This piece closes the right-hand end of the control front on a metal printer's cabinet; 80 are needed a year, for indoor use. With x from the cabinet's centre plane, heights from the floor and depths from the foremost plane, the cabinet's side lies at x 280 between heights 20 and 370, and the front panel's two sloping edges run from (274, 26), 0.4 mm deep, and (274, 364), 2.3 mm deep, to a point at (214, 318), 20 mm deep. Behind it, a fixing tab with its outer edge at x 278 fills depths 55 to 60 between heights 53 and 333, the cabinet's side panel begins at depth 60.5, and the piece passes half the front's weight of about 5 kg, some 25 N, and a 20 N push on the stop button into that tab.

The piece has to turn the corner from a dished front to a flat side and tie both to the tab. I make it from one 2 mm DC01 sheet, laser-cut and bent once, so the upright outer corner needs no weld. It is powder-coated after welding.

The front face falls 19.7 mm over 66 mm, or 17 degrees, so the bend turns through 107 degrees. That face is a triangle, because the panel's two edges meet in a point. Its sloping cuts start 6 mm in from the side. The bend, with 4 mm outside radius, takes up 5.4 mm there, so the cuts stay on flat metal. But the face is only 6.3 mm wide at both ends of the bend, and over a 12 mm die this bend needs about 10 mm, so a blank cut to the drawn line would slip into the die at both ends. The blank keeps at least 12 mm of face along the whole bend, and the cuts are finished to the drawn line after bending.

On an upright bend the face would be 1.8 mm deep where the cuts start, and would not lie flush with the panel there: it would be 1.4 mm behind it at the lower end and 0.5 mm proud at the upper. So the bend leans back by 2 mm over its height, which lays the face flush with both sloping edges. The rounded corner is then level with the foremost plane at the bottom, within 0.1 mm, and 1.9 mm deep at the top. As the bend is not parallel to the rear edge of the flange, it is set to marks that the laser leaves at its two ends. The weld is ground flush before coating.

The side flange ends upright, 58.5 mm deep. It overlaps the tab by 3.5 mm, which gives the weld its seat, and stops 2 mm short of the side panel, which can then come off without rubbing.

CAD program (OpenSCAD, mm):

```openscad
// Right fascia cheek. x runs from the cabinet's centre plane, y up from 195 above the floor, z forward from the foremost plane.

$fn = 96;

WIDTH = 560;
SIDE_X = WIDTH / 2;
FOOT_H = 20;
BASE_TOP = 370;
BASE_H = BASE_TOP - FOOT_H;
BASE_MID = FOOT_H + BASE_H / 2;
SHEET = 2;
BEND_R = 2;
CORNER = 6;
FASCIA_T = 58.5;
FASCIA_DISH = 20;
CREASE_X = 214;
CREASE_Z = 318;
// Depths of the panel's lower and upper edge where the cuts start; the lean of the bend that lays the facet in both edges; the facet's fall from the side.
EDGE_DEPTHS = [FASCIA_DISH * CORNER / (CREASE_Z - FOOT_H), FASCIA_DISH * CORNER / (BASE_TOP - CREASE_Z)];
LEAN = (EDGE_DEPTHS[1] - EDGE_DEPTHS[0]) / (BASE_H - 2 * CORNER);
FALL = (FASCIA_DISH - EDGE_DEPTHS[0] - LEAN * (CREASE_Z - FOOT_H - CORNER)) * (SIDE_X - CREASE_X) / (SIDE_X - CORNER - CREASE_X);
SIDES = [-1, 1];

function arc(centre, r, from, to, steps = 32) =
    [for (i = [0 : steps]) let (a = from + (to - from) * i / steps) centre + r * [cos(a), sin(a)]];

// The section of the bent sheet: the side flange, the bend and the slanted facet.
module folded(depth, dish, inner_x) {
    tilt = atan(dish / (SIDE_X - inner_x));
    outer_r = BEND_R + SHEET;
    centre = [SIDE_X - outer_r, -outer_r * tan(tilt) - outer_r / cos(tilt)];
    polygon(concat(
        [[SIDE_X, -depth]],
        arc(centre, outer_r, 0, 90 + tilt),
        [[inner_x, -dish], [inner_x, -dish] + SHEET * [sin(tilt), -cos(tilt)]],
        arc(centre, BEND_R, 90 + tilt, 0),
        [[SIDE_X - SHEET, -depth]]
    ));
}

// Cuts a slanted facet square to its face, along an outline given in x and y. The blank keeps 12 mm of face along the bend until it is bent.
module trim(points, tilt) {
    translate([SIDE_X, 0, 0])
        rotate([0, -tilt, 0])
            linear_extrude(4 * SHEET, center = true)
                polygon([for (p = points) [(p.x - SIDE_X) / cos(tilt), p.y]]);
}

// The right facet of a dished front with its side flange; its creases run from the corners to inner_x.
module side_facet(height, depth, dish, inner_x, inner_y0, inner_y1) {
    tilt = atan(dish / (SIDE_X - inner_x));
    edge = SIDE_X - CORNER;
    past = inner_x - CORNER;
    difference() {
        rotate([90, 0, 0])
            linear_extrude(height, center = true)
                folded(depth, dish, inner_x);
        for (s = SIDES) {
            inner_y = s < 0 ? inner_y0 : inner_y1;
            trim([
                [edge, s * height],
                [edge, s * (height / 2 - CORNER)],
                [inner_x, inner_y],
                [past, inner_y],
                [past, s * height]
            ], tilt);
        }
    }
}

// Leans the bend back, so that the facet lies flush with the panel, and cuts the side flange off upright at its depth.
module leaning(depth) {
    difference() {
        multmatrix([
            [1, 0, 0, 0],
            [0, 1, 0, 0],
            [0, -LEAN, 1, FALL - FASCIA_DISH + LEAN * (CREASE_Z - BASE_MID)],
            [0, 0, 0, 1]
        ])
            children();
        translate([0, -BASE_H, -depth - BASE_H])
            cube([WIDTH, 2 * BASE_H, BASE_H]);
    }
}

leaning(FASCIA_T)
    side_facet(BASE_H, FASCIA_T + CORNER, FALL, CREASE_X, CREASE_Z - BASE_MID - 0.1, CREASE_Z - BASE_MID);
```
